- Limits a shaft to 90° of turn by meeting one of two screws at each end.
- Datum: the shaft's axis, with heights from the axis of the cylinder that surrounds it.
- Shaft: 23.9 mm round with four flats 21.7 mm across, their centre 0.3 mm off the axis both ways. They start at a shoulder 21.5 mm up; a bush face at 35.8 mm limits it above, and 0.3 mm of end play is wanted. At either end of the turn the flats are square to the screws, and their centre lies beyond the axis as the screws point, on the side of the screw that is met.
- Screws: parallel, 15.5 mm to either side of the axis, 32.5 mm up. Their flat tips, 6.4 mm across, stand 10 mm short of the plane through the axis. Each screw can be set to move its end of the turn by 5° either way.
- Room: a horizontal cylinder, 83 mm bore, crossing the shaft at right angles.
- Load: 4.4 kN from a screw, in greased air.
- One per drive, 3,000 a year.

Both screws point the same way, so two stop faces at right angles to each other, each 10 mm from the axis, give exactly 90°.

One outline serves the full height, so the cam is cut from C45 plate and milled. It is 14 mm thick, which leaves the 0.3 mm of end play. The lobe's radius is 21 mm. Each face is flat from 11.8 to 18.5 mm off the axis, and the screw's tip covers 12.3 to 18.7 mm, so it misses the 3.2 mm corner radius. On about 32 mm² of contact, 4.4 kN is 140 MPa. This holds at 90°. With a screw set off it, face and tip meet on an edge, which dents until it carries the load, so the setting must be checked again after the first strokes. Set in by more than 3°, the tip's rim also lands on the corner radius.

Away from the lobe a hub of 14.5 mm radius leaves 2.5 mm around the shaft. The hole is a 24 mm circle cut by a 21.8 mm square, off centre like the flats, so the cam cannot go on turned.

The lobe's upper and lower rims each have a 1 mm chamfer. Without it, at full end play, the upper rim would reach 41.5 mm from the cylinder's axis and rub; with it, the rim reaches 41.0 mm. The cam can go on upside down, since outline and hole are both symmetrical about the diagonal. With only one rim chamfered, the sharp one would then be on top and rub, so both are, and either side may be on top.

The part in FreeCAD (millimetres):

```python
"""Stop cam. z = 0 is its lower face, 21.5 mm above the cylinder's axis."""

import math

import FreeCAD as App
import Part
from FreeCAD import Vector

STOP_Y = -10
STOP_FILLET = 3.2
WAIST_D = 24
CAM_T = 14
CAM_R = 21
CAM_HUB = 14.5
CAM_CHAMFER = 1
CAM_FLATS, CAM_OFFSET = 21.8, (0.3, 0.3)


def swapped(p):
    """The point mirrored in the line x = y."""
    return Vector(p.y, p.x, p.z)


# the stop face along y = STOP_Y, with its fillet into the hub
tip = Vector(math.sqrt(CAM_R**2 - STOP_Y**2), STOP_Y, 0)
centre_y = STOP_Y - STOP_FILLET
centre = Vector(math.sqrt((CAM_HUB + STOP_FILLET)**2 - centre_y**2), centre_y, 0)
on_stop = centre + Vector(0, STOP_FILLET, 0)
on_hub = centre * (CAM_HUB / (CAM_HUB + STOP_FILLET))
towards_corner = (on_stop - centre) + (on_hub - centre)
mid = centre + towards_corner * (STOP_FILLET / towards_corner.Length)

diagonal = Vector(math.sqrt(0.5), math.sqrt(0.5), 0)
outline = Part.Wire([
    Part.Arc(tip, diagonal * CAM_R, swapped(tip)).toShape(),
    Part.LineSegment(swapped(tip), swapped(on_stop)).toShape(),
    Part.Arc(swapped(on_stop), swapped(mid), swapped(on_hub)).toShape(),
    Part.Arc(swapped(on_hub), diagonal * -CAM_HUB, on_hub).toShape(),
    Part.Arc(on_hub, mid, on_stop).toShape(),
    Part.LineSegment(on_stop, tip).toShape(),
])
cam = Part.Face(outline).extrude(Vector(0, 0, CAM_T))

# round bore with four flats
flats = Part.makeBox(
    CAM_FLATS, CAM_FLATS, CAM_T,
    Vector(CAM_OFFSET[0] - CAM_FLATS / 2, CAM_OFFSET[1] - CAM_FLATS / 2, 0),
)
cam = cam.cut(Part.makeCylinder(WAIST_D / 2, CAM_T).common(flats))

# 45 degree chamfers on the top and bottom rims, as the cam fits either way up;
# the cones' seams are turned away from the rims
narrow = CAM_R - CAM_CHAMFER
wide = narrow + CAM_T
for bottom, top in ((wide, narrow), (narrow, wide)):
    cone = Part.makeCone(bottom, top, CAM_T)
    cam = cam.common(cone.rotated(Vector(0, 0, 0), Vector(0, 0, 1), 225))

result = cam.removeSplitter()
Part.show(result)
```
